Houses a wiper motor's worm gear. Datum: output axis, level with the worm; z toward the crank, x the motor, y the worm.

- Output shaft: 12 mm, in two 15 x 10 mm bushes; 12 x 2 O-ring below z = 31.
- Wheel: 65.2 x 12 mm, centred at z = 0.
- Worm: 18.5 mm across, axis at y = 39.5. Ball bearing 28 x 8 from x = 64; bush 9 mm outside, x = -20 to -13; M6 thrust screw at its tip. Thrust 960 N.
- Motor: flange at x = 82, 28 mm spigot behind the bearing, 65 x 1.5 seal, two M5 on an 80 mm circle, at 105° and 305° from y. Three leads enter beside the worm.
- Frame: M6 screws at ±60° and 180° from x on a 50.8 mm circle, faces at z = 22.5, reaching 10 mm in.
- Clip-on cover at z = -17.
- Splashed. 100,000 a year.

Two shafts at right angles have to stay true to each other, so one casting holds all their seats. Aluminium A380 is die-cast with walls near 3 mm, and a slide forms the motor's side.

The wheel sits in a drum of 37 mm radius, open toward the cover. A 22 mm tower with six ribs carries both output bushes and the counterbore for the seal.

The worm's two seats, 28 and 9 mm, are reamed in line in one holding. The larger bore runs on to x = 78, so the motor's spigot centres there and backs the bearing against the thrust.

Round it a bell of 72 mm diameter takes the motor's flange, with the seal's groove in its face and the two screws outside the seal. A window through its floor and a duct lead the wires inside.

Three 14 mm bosses are tapped M6, 11.5 mm deep. Four lugs on the rim hold the cover's clips.

CAD program (CadQuery, mm):

```python
"""Gear housing."""

from math import atan, cos, degrees, radians, sin, tan
import cadquery as cq

DRAFT, CORE_DRAFT, WALL = 1.5, 2, 3  # die castings
BORE_D = 15
GLAND_D = 15.5
SEAL_ROOM = 2.8
LEAD_IN = (16.3, 25)
MODULE = 1.25
TEETH = 50
WORM_PITCH_D = 16
HOT_ROOM = 0.2
HELIX = degrees(atan(MODULE / WORM_PITCH_D))
WHEEL_R = MODULE * TEETH / 2 / cos(radians(HELIX))
WORM_Y = WHEEL_R + WORM_PITCH_D / 2 + HOT_ROOM
WORM_D = WORM_PITCH_D + 2 * MODULE
TIP_BUSH_X = -13
TIP_BUSH_D = 9
TIP_SEAT = -20.5
RACE = (12, 28, 8)
RACE_X = 64
NOSE_X = -27.5
THRUST_SCREW = (6, 6)
DRUM_R, DRUM_TOP, RIM_Z, TUNNEL_R = 37, 10, -17, WORM_D / 2 + 0.5 + WALL
MOUTH = [(-37.5, -39.5), (-7, -39.5), (12, -24), (12, 2), (57, 2), (57, 53), (-19, 53), (-37.5, 6)]
TOWER_D, TOWER_Z = 22, (6, 31)
BOSS_PCD = 50.8
BOSS_D = 14
BOSS_TOP = 22.5
BOSS_TAP = 11.5
SPARE_BOSS = (49, -4)
BELL_X, BELL_R, BELL_BORE, RACE_BOSS_X = (70, 82), 36, 62, 78
BELL_SEAL, BELL_SEAL_ROOM = (65, 1.5), (2, 1.2)  # O-ring 65 x 1.5 in a groove under the motor's flange
MOTOR_PCD = 80
MOTOR_ANGLES = (105, 305)
MOTOR_LUG_D = 11
CLIPS = [(-26, MOUTH[0][1], -90), (DRUM_R * cos(radians(35)), -DRUM_R * sin(radians(35)), -35), (-4, MOUTH[5][1], 90), (40, MOUTH[5][1], 90)]
LUG_OUT = 2.3


def polar(r, angle):
    return r * cos(radians(angle)), r * sin(radians(angle))


def slope(angle):
    return tan(radians(angle))


BOSSES = [polar(BOSS_PCD / 2, angle) for angle in (-60, 60, 180)]
MOTOR_LUGS = [polar(MOTOR_PCD / 2, angle) for angle in MOTOR_ANGLES]  # y and z from the worm's axis


def along_worm(body, y=0, z=0):
    """Turn a body from the z axis to the worm's axis, or to y and z from it."""
    return body.rotate((0, 0, 0), (0, 1, 0), 90).translate((0, WORM_Y + y, z))


def turned(*outline):
    """A half section of (r, z) or (r, z, corner radius), revolved about z."""
    points = [p[:2] for p in outline]
    section = cq.Sketch().polygon(points + points[:1])
    for r, z, radius in [p for p in outline if len(p) == 3]:
        section = section.vertices(cq.selectors.NearestToPointSelector((r, z, 0))).fillet(radius).reset()
    return cq.Workplane("XZ").placeSketch(section).revolve(360, (0, 0, 0), (0, 1, 0))


def post(d, z0, z1, draft=0):
    """A round post of diameter d at z0 that narrows toward z1."""
    return turned((0, z0), (d / 2, z0), (d / 2 - abs(z1 - z0) * slope(draft), z1), (0, z1))


def drafted(outline, z0, z1):
    """An outline at z0, extruded to z1 with draft."""
    solid = cq.Workplane("XY").placeSketch(outline).extrude(abs(z1 - z0), taper=DRAFT)
    return (solid if z1 > z0 else solid.mirror("XY")).translate((0, 0, z0))


def oblong(x0, x1, y0, y1, radius=0):
    outline = cq.Sketch().push([((x0 + x1) / 2, (y0 + y1) / 2)]).rect(x1 - x0, y1 - y0).reset()
    return outline.vertices().fillet(radius).reset() if radius else outline


def drilled(d, start, depth):
    """A hole down the z axis that ends in the drill's point."""
    return turned((0, start), (d / 2, start), (d / 2, start - depth), (0, start - depth - d / 2 * slope(31)))


def lead_in(z):
    return post(LEAD_IN[0], z, z - SEAL_ROOM, LEAD_IN[1])


def mouth(shrink=0):
    """The gearbox's outline at the parting, or shrunk."""
    at_drum = cq.selectors.BoxSelector((-5, -38, -1), (38, 3, 1))  # the corners where the drum meets the box
    outline = (
        cq.Sketch()
        .polygon(MOUTH + MOUTH[:1])
        .circle(DRUM_R)
        .clean()
        .vertices(-at_drum)
        .fillet(5)
        .reset()
        .vertices(at_drum)
        .fillet(4)
        .reset()
    )
    if shrink:
        outline = outline.wires().offset(-shrink, mode="i").reset()
    return outline


def bell_core():
    """The slide that forms the bell with its seal's groove, the worm's two bearing seats and the window for the motor's leads."""
    (x0, x1), (width, depth), race, tunnel = BELL_X, BELL_SEAL_ROOM, RACE[1] / 2, TUNNEL_R - WALL
    floor, groove = x0 + WALL + 0.5, BELL_SEAL[0] / 2 - 0.1
    core = along_worm(turned((0, x1), (BELL_BORE / 2, x1), (BELL_BORE / 2 - 0.4, floor, 1), (race + WALL, floor, 0.8), (race + WALL - 0.3, RACE_BOSS_X), (race - 0.25, RACE_BOSS_X),
                             (race - 0.7, RACE_X - 0.3), (tunnel + 0.2, RACE_X - 2.4), (tunnel - 0.1, 50), (6, 50), (5, TIP_BUSH_X + 2), (TIP_BUSH_D / 2 - 0.5, TIP_BUSH_X + 1),
                             (TIP_BUSH_D / 2 - 0.9, TIP_SEAT), (0, TIP_SEAT - 1.5)))
    core = core.union(along_worm(turned((groove - 0.05, x1), (groove, x1 - depth), (groove + width, x1 - depth), (groove + width + 0.05, x1))))
    core = core.union(drafted(oblong(-7, 9, 10.2, 21.7, 2), floor + 1, 50).rotate((0, 0, 0), (0, 1, 0), 90))
    for y, z in MOTOR_LUGS:
        core = core.union(along_worm(post(3.6, x1, x0 + 2, CORE_DRAFT), y, z))
    return core


def motor_lug(y, z):
    """Round its screw, and drafted down to the parting."""
    r, foot = MOTOR_LUG_D / 2, MOTOR_LUG_D / 2 + abs(z) * slope(DRAFT)
    length = BELL_X[0] - BELL_X[1]
    web = (
        cq.Workplane("YZ", origin=(BELL_X[1], 0, 0))
        .polyline([(y - foot, 0), (y + foot, 0), (y + r, z), (y - r, z)])
        .close()
        .extrude(length)
    )
    return (
        cq.Workplane("YZ", origin=(BELL_X[1], 0, 0))
        .moveTo(y, z)
        .circle(r)
        .extrude(length)
        .union(web)
        .intersect(drafted(oblong(BELL_X[0] + 0.7, 2 * BELL_X[1], -BELL_R, 2 * BELL_R), 0, 1.3 * z))
        .translate((0, WORM_Y, 0))
    )


def boss(d, top):
    """On the drum's roof, with draft and a fillet at its foot."""
    foot = d / 2 + (top - DRUM_TOP) * slope(DRAFT)
    return turned((0, DRUM_TOP - 1), (foot + 2.2, DRUM_TOP - 1), (foot, DRUM_TOP + 0.4, 1.5), (d / 2, top), (0, top))


def room():
    """The room inside."""
    return (
        drafted(mouth(WALL - 0.3), RIM_Z, -WALL)
        .union(turned((0, RIM_Z), (DRUM_R - WALL, RIM_Z), (DRUM_R - WALL - 0.6, DRUM_TOP - WALL, 1), (TOWER_D / 2, DRUM_TOP - WALL), (TOWER_D / 2 - 0.5, TOWER_Z[0]), (0, TOWER_Z[0])))
        .union(drafted(oblong(43, 53, 5.6, 22.5, 1), -WALL - 1, DRUM_TOP - WALL + 0.5))
        .union(drafted(oblong(TIP_BUSH_X, 53, WALL - TUNNEL_R - 0.2, TUNNEL_R - WALL + 0.2), -WALL - 1, 0).translate((0, WORM_Y, 0)))
        .union(drafted(oblong(TIP_BUSH_X + 0.2, 20, 20, WORM_Y), -WALL - 1, 4))
        .union(along_worm(turned((0, TIP_BUSH_X + 0.1), (TUNNEL_R - WALL, TIP_BUSH_X + 0.4), (TUNNEL_R - WALL, 52.6), (0, 52.9))))
    )


def gear_casting():
    x0, x1 = BELL_X
    body = drafted(mouth(), 0, RIM_Z)
    body = body.union(turned((0, 0), (DRUM_R - 0.2, 0), (DRUM_R - 0.5, DRUM_TOP, 2.5), (0, DRUM_TOP)))
    body = body.union(along_worm(turned((0, NOSE_X), (6.5, NOSE_X + 0.3, 1.5), (7.5, TIP_BUSH_X - 3.5), (TUNNEL_R - 0.3, TIP_BUSH_X - 2.5, 1), (TUNNEL_R - 0.3, RACE_X - 10),
                                        (RACE[1] / 2 + WALL, RACE_X - 1), (RACE[1] / 2 + WALL, x0 - 1), (BELL_R - 1, x0 + 0.5, 2), (BELL_R, x1), (0, x1))))
    for y, z in MOTOR_LUGS:
        body = body.union(motor_lug(y, z))
    body = body.union(drafted(oblong(40, x0 + 2, 2.2, 30, 2), 0, DRUM_TOP + 0.5))  # duct for the motor's leads
    body = body.union(drafted(oblong(54.5, x0 + 2, 6.5, 30, 2), 0, -13))
    for half, high, end in ((BELL_R - 2.2, 21, x1 - 3), (BELL_R + 0.8, 8, x1 - 1)):  # lugs round the bell
        for z in (-high, high) if high > 10 else (high,):
            body = body.union(drafted(oblong(x0 + 1, end, WORM_Y - half, WORM_Y - half + 9, 1), 0, z))
    body = body.union(boss(TOWER_D, TOWER_Z[1]))
    for x, y in BOSSES:
        body = body.union(boss(BOSS_D, BOSS_TOP).translate((x, y, 0)))

    sections = [
        cq.Wire.makePolygon([(x, -1.6, DRUM_TOP - 1), (x, 1.6, DRUM_TOP - 1), (x, 1.1, top), (x, -1.1, top)], close=True)
        for x, top in ((TOWER_D / 2 - 1, BOSS_TOP - 1.5), (DRUM_R - 3, DRUM_TOP + 1))
    ]
    rib = cq.Workplane(obj=cq.Solid.makeLoft(sections))
    for i in range(6):
        body = body.union(rib.rotate((0, 0, 0), (0, 0, 1), 60 * i))

    # a spare fixing
    spare = (*SPARE_BOSS, 0)
    body = body.union(drafted(oblong(-7.5, 7.5, -7.5, 8, 4), 0, DRUM_TOP + 1).translate(spare))
    body = body.union(turned((2.6, DRUM_TOP), (6.8, DRUM_TOP), (5.6, BOSS_TOP + 0.5, 1), (3.1, BOSS_TOP + 0.5)).translate(spare))
    body = body.cut(drafted(oblong(-4.5, 4.5, -4.5, 5.5, 2), 0, DRUM_TOP - 2).translate(spare))

    body = body.union(drafted(oblong(-34.5, -19, -35, -32, 1.4), 0, 5))  # a guard behind the front clip
    sections = [
        cq.Wire.makePolygon([(-1.5, -half, z), (out, -half, z), (out, half, z), (-1.5, half, z)], close=True)
        for z, out, half in ((0, LUG_OUT, 2.6), (-1, LUG_OUT - 0.05, 2.55), (-13, -0.3, 2.1))
    ]
    lug = cq.Workplane(obj=cq.Solid.makeLoft(sections, True))
    for x, y, angle in CLIPS:
        body = body.union(lug.rotate((0, 0, 0), (0, 0, 1), angle).translate((x, y, 0)))

    body = body.cut(room())
    body = body.union(along_worm(turned((0, NOSE_X + 3), (6, NOSE_X + 3), (7, TIP_BUSH_X - 0.3), (0, TIP_BUSH_X))))  # closes the tip bush's seat all round
    body = body.cut(bell_core())
    body = body.cut(tower_core())
    for x, y in BOSSES:
        body = body.cut(post(4.4, BOSS_TOP, BOSS_TOP - BOSS_TAP, CORE_DRAFT).translate((x, y, 0)))
    return body


def tower_core():
    return post(BORE_D - 0.7, TOWER_Z[1], TOWER_Z[0], DRAFT).union(lead_in(TOWER_Z[1]))


part = (
    gear_casting()
    .cut(post(BORE_D, TOWER_Z[0] - 1, TOWER_Z[1]))
    .cut(drilled(GLAND_D, TOWER_Z[1], SEAL_ROOM))
)
for x, y in BOSSES:
    part = part.cut(post(6, BOSS_TOP, BOSS_TOP - BOSS_TAP).translate((x, y, 0)))
    part = part.cut(drilled(5, BOSS_TOP, BOSS_TAP + 1.5).translate((x, y, 0)))
part = (
    part.cut(along_worm(drilled(RACE[1], RACE_BOSS_X, RACE_BOSS_X - RACE_X + 0.5)))
    .cut(along_worm(drilled(TIP_BUSH_D, 0, -TIP_SEAT)))
    .cut(along_worm(post(THRUST_SCREW[0], NOSE_X, TIP_SEAT)))
)
for y, z in MOTOR_LUGS:
    part = part.cut(along_worm(post(5, *BELL_X), y, z))

result = part
```
